A robot's power electrics need an upright carrier between the batteries and the rear motors, 30 a year. x runs across from the robot's middle, seen from the batteries; y to the rear; z up from the ground.

- Below: a cross strut, top at z 215, y 181 to 197, M5 nuts at x ±139, y 189.
- Beside: two supports, inner faces at x ±153.6, M6 nuts at y 160, z 470. Their height is set at assembly, within 3 mm.
- Batteries end at y 131 and lift out upward; motors begin at y 209. The lid's underside is at z 503.
- Units face the batteries on M4 screws at (x, z): controller (±49, 368 and 456), contactor (-99, 299), (-71, 251), bus bar (94, 280 and 320), regulator (70 and 126, 371), fuses (-103 and -68, 372). Together 0.85 kg, and up to 50 mm deep.
- Two 8 mm cables pass through at (-36, 318) and (0, 275).
- Cooling air must get past. It is fitted out on a bench and lowered in.

The space between batteries and motors is 78 mm, and the units take up to 50, so the carrier is a thin upright plate close to the motors: face at y 200, back at 202. I cut it from 2 mm 5052 aluminium, which is light, and stiff enough for 0.85 kg when held at foot and top.

Three bends make all its fixings. A 25 mm foot turns toward the batteries and stands on the strut. Two tabs, 30 mm high, turn the same way along the supports and reach their nuts. All its screws are thus reached from the battery side or from above. The tabs' holes are slots with 3 mm of upright play, because the supports' height varies.

Two windows of 70 × 50 mm, one on either side of the controller, let the air through. A third, of 76 × 66 mm, lies behind the controller, between its screws. The controller's 110 × 100 mm base covers it, so no air passes there; it only bares the base's back to the air and saves a little weight. The twelve unit holes are 5.4 mm for pressed-in M4 nuts, so no one has to hold a nut behind the plate. The cables pass through 20 mm holes with rubber grommets.

CAD program (build123d, mm):

```python
"""Deck."""

import math
from build123d import *

SHEET, THIN = 3.2, 2  # chassis and shell; deck, strap and lamp brackets
THIN_BEND_R = 2
CLEAR = {3: 3.4, 4: 4.5, 5: 5.5, 6: 6.6, 8: 9}  # ISO 273 medium holes
CLINCH = {3: (4.2, 6.3, 1.5), 4: (5.4, 7.9, 2), 5: (6.4, 8.7, 2), 6: (8.7, 11, 4)}  # self-clinching nuts: hole, body, height
TUB_HALF, TUB_TOP = 160, 215  # over the sides
FLOOR_Z = 120
WINDOW_R = 12
TUB_IN, FLOOR_IN = TUB_HALF - SHEET, FLOOR_Z + SHEET
STRUT_Y = 189
LEG_PLAY = 3  # the supports are set up against the shell's top frame
DECK_GROMMET = (20, 15, 25)
BATTERY = (196, 131, 168)
POST_H = 6
FUSE_CUBE = (18, 18, 11)
FEED_X = -36
MAT_T = 3
BATTERY_Z = FLOOR_IN + MAT_T
BATTERY_TOP = BATTERY_Z + BATTERY[2]
DECK_Y, DECK_TOP, DECK_EDGE, DECK_FOOT, DECK_TAB = 200, 485, 148, 25, (52, 30)
DECK_BOLT, DECK_SCREW_X = (160, 470), 139  # into the rack supports, and into the axle struts
DECK_HALF = TUB_IN - SHEET
FRONT, REAR = -1, 1
UNITS = {  # deck, middle as seen from the batteries, turn, and the M4 holes from there
    "controller": (REAR, (0, 412), 180, [(x, y) for x in (-49, 49) for y in (-44, 44)]),
    "contactor": (REAR, (-85, 275), -90, [(-24, -14), (24, 14)]),
    "bus": (REAR, (75, 300), 0, [(19, -20), (19, 20)]),
    "shunt": (REAR, (98, 371), 0, [(-28, 0), (28, 0)]),
    "charge fuse": (REAR, (-115, 372), 0, [(12, 0)]),
    "board fuse": (REAR, (-80, 372), 0, [(12, 0)]),
    "computer": (FRONT, (-75, 286), 0, [(x, y) for x in (-44, 44) for y in (-56, 56)]),
    "router": (FRONT, (85, 280), 0, [(-18, -48), (-18, 48)]),
    "receiver": (FRONT, (-100, 468), 90, []),
    "board": (FRONT, (0, 408), 0, []),
}
DECK_WINDOWS = {REAR: [(0, 412, 76, 66), (-100, 436, 70, 50), (100, 436, 70, 50)], FRONT: [(0, 408, 56, 96), (-75, 286, 64, 76), (-98, 397, 70, 90), (98, 397, 70, 90)]}  # for the cooling air; where a unit's base covers one, it only bares the base's back
LUG_PALM = 2
LUG_AXIS = 4.5
CUT = Mode.SUBTRACT
Z = Vector(0, 0, 1)
BOTH = (1, -1)


def bent_section(points, t, radius):
    """The section of a bent sheet. The points run along one face, with the metal to their left; a third figure is that corner's inside radius."""
    line = [Vector(*p[:2]) for p in points]
    ways = [(b - a).normalized() for a, b in zip(line, line[1:])]
    faces = []
    for off in (0, t):
        edges, last = [], line[0] + Z.cross(ways[0]) * off
        for point, corner, a, b in zip(points[1:], line[1:], ways, ways[1:]):
            hand, inside = math.copysign(1, a.cross(b).Z), (*point, radius)[2]
            r = inside + t if hand > 0 else inside
            centre = corner - a * r * math.tan(math.radians(a.get_angle(b)) / 2) + Z.cross(a) * hand * r
            arc = [centre - Z.cross(w) * (hand * r - off) for w in (a, (a + b).normalized(), b)]
            edges += [Edge.make_line(last, arc[0]), Edge.make_three_point_arc(*arc)]
            last = arc[2]
        faces.append(edges + [Edge.make_line(last, line[-1] + Z.cross(ways[-1]) * off)])
    near, far = faces
    return Face(Wire([*near, Edge.make_line(near[-1] @ 1, far[-1] @ 1), *far, Edge.make_line(far[0] @ 0, near[0] @ 0)]))


def mirrored(half):
    """A run of points whose first figure is positive, completed about the middle."""
    return [(-a, b) for a, b in reversed(half)] + half


POST_Z = BATTERY_TOP + POST_H
UNIT_AT = {name: Location(at, turn) for name, (_, at, turn, _) in UNITS.items()}
UNIT_SCREWS = {e: [UNIT_AT[name] * Pos(*p) for name, (deck, _, _, holes) in UNITS.items() if deck == e for p in holes] for e in BOTH}
FEEDS = [Pos(FEED_X, POST_Z + LUG_PALM + FUSE_CUBE[2] + LUG_AXIS), Pos(0, UNIT_AT["contactor"].position.Y)]  # to the breaker, and back


def deck_plate(e):
    """z = 0 is a deck's face, and y the height. Its foot stands on an axle strut, and its tabs reach the rack supports."""
    tab_l, tab_h = DECK_TAB
    with BuildPart() as deck:
        with BuildSketch(Plane.YZ):
            add(bent_section([(TUB_TOP, DECK_FOOT), (TUB_TOP, -THIN), (DECK_TOP, -THIN)], THIN, THIN_BEND_R))
        extrude(amount=DECK_EDGE, both=True)
        fillet(deck.edges().filter_by(Axis.Y).group_by(Axis.Z)[-1], 5)
        with BuildSketch(Plane.XZ.offset(-DECK_TOP)):
            add(bent_section(mirrored([(DECK_HALF, -THIN), (DECK_HALF, tab_l)]), THIN, THIN_BEND_R))
        extrude(amount=tab_h)
        fillet(deck.edges().filter_by(Axis.X).group_by(Axis.Z)[-1], 8)
        with BuildSketch(Plane.YZ), Locations((DECK_BOLT[1], DECK_Y - DECK_BOLT[0])):
            SlotCenterToCenter(LEG_PLAY, CLEAR[6])
        extrude(amount=TUB_HALF, both=True, mode=CUT)
        with Locations((0, TUB_TOP, DECK_Y - STRUT_Y)), GridLocations(2 * DECK_SCREW_X, 0, 2, 1):
            Cylinder(CLEAR[5] / 2, 4 * THIN, rotation=(90, 0, 0), mode=CUT)
        with BuildSketch():
            for x, y, width, height in DECK_WINDOWS[e]:
                with Locations((x, y)):
                    RectangleRounded(width, height, WINDOW_R)
        extrude(amount=-THIN, mode=CUT)
        with Locations(*UNIT_SCREWS[e]):
            Hole(CLINCH[4][0] / 2)
    return deck.part


with BuildPart() as deck:
    add(deck_plate(REAR))
    with Locations(*FEEDS):
        Hole(DECK_GROMMET[0] / 2)

result = deck.part
```
